The single driven wheel of a small rolling toy needs a hub to carry its soft tyre; 200,000 a year. Positions are from the tyre's middle plane.

- Axle: 2 mm steel, knurled, ending 1.9 mm outboard. It must turn the wheel without slip at 43 mN m, which is the stalled motor with the tyre held.
- Tyre: 13 mm outside, 3.8 wide, bore 8.75, with an inner groove 0.3 mm deep in its middle, 1.6 mm wide at the mouth and 0.8 at the bottom. It is stretched on by hand and must not walk off when the toy turns.
- Inboard, a fixed bearing face stands at 2.8 mm. Outboard, a turning housing leaves 2.7 mm.
- Hair and dust from floors get in.

Torque has to pass through a knurled 2 mm axle, so the grip should be long. The bore is 1.94 mm, a press fit, and runs the full 4.6 mm from the inboard face to the axle's end. Acetal is tough enough to stay pressed on, and its low friction suits the inboard face, which passes the fixed bearing with 0.1 mm to spare.

The rim is 9 mm across, so the 8.75 mm tyre sits stretched. A ring 0.3 mm high in the middle of the rim fills the tyre's groove and holds it against side loads. That ring is also the largest diameter, so the mould parts there and needs no slides.

A solid hub would sink and shrink unevenly. I core it from outboard with an annular recess 2.9 mm deep, which leaves a boss round the axle, a rim and a 1.7 mm web.

The model, in FreeCAD:

```python
"""Drive wheel."""

import math
import FreeCAD as App
import Part
from FreeCAD import Vector

DRAFT = 0.7
PLAY = 0.2  # of a running fit
PRESS_D = 1.94
CHEEK_X = (7.7, 9)
TYRE_W = 3.8
RIM_D = 9
TRACK = 23.6
RIM_BEAD = 0.3


def turned(profile):
    """The solid that a closed profile of (radius, height) points sweeps around the z axis."""
    points = [Vector(r, 0, z) for r, z in profile]
    face = Part.Face(Part.makePolygon(points + points[:1]))
    return face.revolve(Vector(0, 0, 0), Vector(0, 0, 1), 360)


def bore(low, high, d, waist=None):
    """A shaft's bore with a lead-in at both ends; a long one is drafted both ways from the waist where its core pins meet."""
    lead = 0.25
    a, b = (d / 2 + (abs(z - waist) * math.tan(math.radians(DRAFT)) if waist else 0) for z in (low, high))
    profile = [(0, low), (a + lead, low), (a, low + lead), *([(d / 2, waist)] if waist else []), (b, high - lead), (b + lead, high), (0, high)]
    return turned(profile)


def bead(d):
    """The section of the ring that keeps a tyre on, upward along a seat of that diameter."""
    return [(d / 2, -0.8), (d / 2 + RIM_BEAD, -0.4), (d / 2 + RIM_BEAD, 0.4), (d / 2, 0.8)]


boss = TYRE_W / 2
hole = PRESS_D

half, hub = TYRE_W / 2, TRACK / 2 - CHEEK_X[1] - PLAY / 2
wheel = turned([(0, -hub), (RIM_D / 2 - 0.3, -hub), (RIM_D / 2, -half), *bead(RIM_D), (RIM_D / 2, half - 0.3), (RIM_D / 2 - 0.3, half), (3.4, half), (3.3, -1), (2.2, -1), (2.1, boss), (0, boss)])
wheel = wheel.cut(bore(-hub, boss, hole))

result = wheel
Part.show(result)
```
